We need the middle gear of a three-gear train in an AGV wheel drive. It only passes torque on, so its teeth are loaded on both flanks every turn.

Axial datum: the case joint, measured outboard.

- Driving pinion: 24 teeth, module 3, 20°, no profile shift, centre distance 100.5 mm.
- Driven gear: 48 teeth, same form, 136.5 mm.
- Both mates: 22 mm wide, from 1 to 23.
- Bearing: outside Ø47, 30 mm wide, from 0 to 30. Two circlips, 1.75 mm thick, sit in its outer ring, 24.7 mm over their outer faces; their lugs reach Ø59.
- Case: room from 0 to 30.

Peak tooth force is 7.1 kN, at up to 84 rpm, in grease. Plan for 200 a year.

The centre distances give 43 teeth: 3 × (24 + 43) / 2 = 100.5 mm and 3 × (48 + 43) / 2 = 136.5 mm.

The bearing's middle lies 3 mm outboard of the mates' middle. A 22 mm gear centred on it would cover only 19 mm of their face, so this one is 28 mm wide and keeps 1 mm to the case on either side.

The hub between the circlips is 24.7 − 2 × 1.75 = 21.2 mm wide. Recesses of Ø66, 3.4 mm deep, leave room for the circlips' lugs. The bore is 0.025 mm under the bearing's outside, because the outer ring turns with the gear and must not creep.

At peak the tooth root sees about 7,100 / (22 × 3 × 0.397) = 271 MPa, reversed each turn. That calls for 16MnCr5, hobbed, case-hardened and ground, with 0.5 mm radii in the recess corners.

CAD program (build123d, mm):

```python
"""Idler gear. z = 0 is its outboard face, 29 mm from the case joint, and z runs inboard; both ends are alike."""

import math
from build123d import *

def polar(radius, angle):
    return radius * math.cos(math.radians(angle)), radius * math.sin(math.radians(angle))


MOUTH = 0.3
RING_GRIP = 0.025
ROOT_R = 0.5  # in the inside corners of hardened pieces
SL045005 = (25, 47, 30)
SL_GROOVE_SPAN = 24.7
CLIP_47 = (45.2, 1.8, 1.75)  # DIN 471: groove, its width, ring
CAVITY_DEPTH = 30
CASE_MODULE = 3
IDLER_TEETH = 43
CASE_BACKLASH = 0.1
GEAR_GAP = 1
IDLER_W = CAVITY_DEPTH - 2 * GEAR_GAP
IDLER_HUB_W, IDLER_RECESS_D = SL_GROOVE_SPAN - 2 * CLIP_47[2], 66  # the hub lies between the bearing's two circlips
IDLER_RECESS = (IDLER_W - IDLER_HUB_W) / 2


def chamfered(points):
    """Corner points (a, b) or (a, b, chamfer) of a closed outline, with the chamfers cut."""
    out = []
    for before, here, after in zip([points[-1], *points], points, [*points[1:], points[0]]):
        for other in (before, after) if len(here) > 2 else (None,):
            step = here[2] / math.dist(here[:2], other[:2]) if other else 0
            out.append(tuple(h + (o - h) * step for h, o in zip(here[:2], other or here)))
    return out


def section(*points):
    """Half section of a turned piece from corners (diameter, z) or (diameter, z, chamfer)."""
    with BuildSketch(Plane.XZ) as half:
        with BuildLine():
            Polyline(*chamfered([(p[0] / 2, *p[1:]) for p in points]), close=True)
        make_face()
    return half.sketch


def flank(module, teeth, shift=0, backlash=0, pressure=20, tip=None, root=None):
    """One involute flank as (radius, half the tooth's angle), root first. Without a given root it has a hob's fillet."""
    alpha, pitch = math.radians(pressure), module * teeth / 2
    base, tip = pitch * math.cos(alpha), tip or pitch + module * (1 + shift)
    involute = lambda a: math.tan(a) - a
    half = lambda r: math.degrees((math.pi / 2 + 2 * shift * math.tan(alpha) - backlash / module) / teeth + involute(alpha) - involute(math.acos(min(base / r, 1))))
    if root:
        return [(r, half(r)) for r in (root + (tip - root) * k / 5 for k in range(6))]
    root = pitch - module * (1.25 - shift)
    start = root + 0.4 * module
    foot = min(math.degrees(0.25 * module / root), 0.7 * (180 / teeth - half(start)))
    fillet_points = [(root, half(start) + foot), (root + 0.13 * module, half(start) + 0.4 * foot)]
    return fillet_points + [(r, half(r)) for r in (start + (tip - start) * k / 6 for k in range(7))]


def toothed(teeth, side, phase=0):
    """The outline of a gear with that flank; a tooth stands at the angle phase."""
    (root, foot), (tip, crest), edges = side[0], side[-1], []
    for middle in (phase + 360 * k / teeth for k in range(teeth)):
        point = lambda radius, angle: Vector(polar(radius, middle + angle))
        edges += [Edge.make_spline([point(r, -a) for r, a in side]), Edge.make_three_point_arc(point(tip, -crest), point(tip, 0), point(tip, crest)),
                  Edge.make_spline([point(r, a) for r, a in reversed(side)]), Edge.make_three_point_arc(point(root, foot), point(root, 180 / teeth), point(root, 360 / teeth - foot))]
    return Face(Wire(edges))


def round_roots(*corners):
    """Fillets the inside corners (diameter, z) of a turned piece."""
    fillet([e for e in edges().filter_by(GeomType.CIRCLE) if any(abs(2 * e.radius - d) + abs(e.arc_center.Z - z) < 0.01 for d, z in corners)], ROOT_R)


def case_teeth(teeth):
    return toothed(teeth, flank(CASE_MODULE, teeth, backlash=CASE_BACKLASH))


bore, hub_end = SL045005[1] - RING_GRIP, IDLER_RECESS + IDLER_HUB_W
with BuildPart() as gear:
    extrude(case_teeth(IDLER_TEETH), IDLER_W)
    revolve(section((0, 0), (IDLER_RECESS_D, 0), (IDLER_RECESS_D, IDLER_RECESS), (bore, IDLER_RECESS, MOUTH), (bore, hub_end, MOUTH), (IDLER_RECESS_D, hub_end), (IDLER_RECESS_D, IDLER_W), (0, IDLER_W)),
            Axis.Z, mode=Mode.SUBTRACT)
    round_roots((IDLER_RECESS_D, IDLER_RECESS), (IDLER_RECESS_D, hub_end))

result = gear.part
```
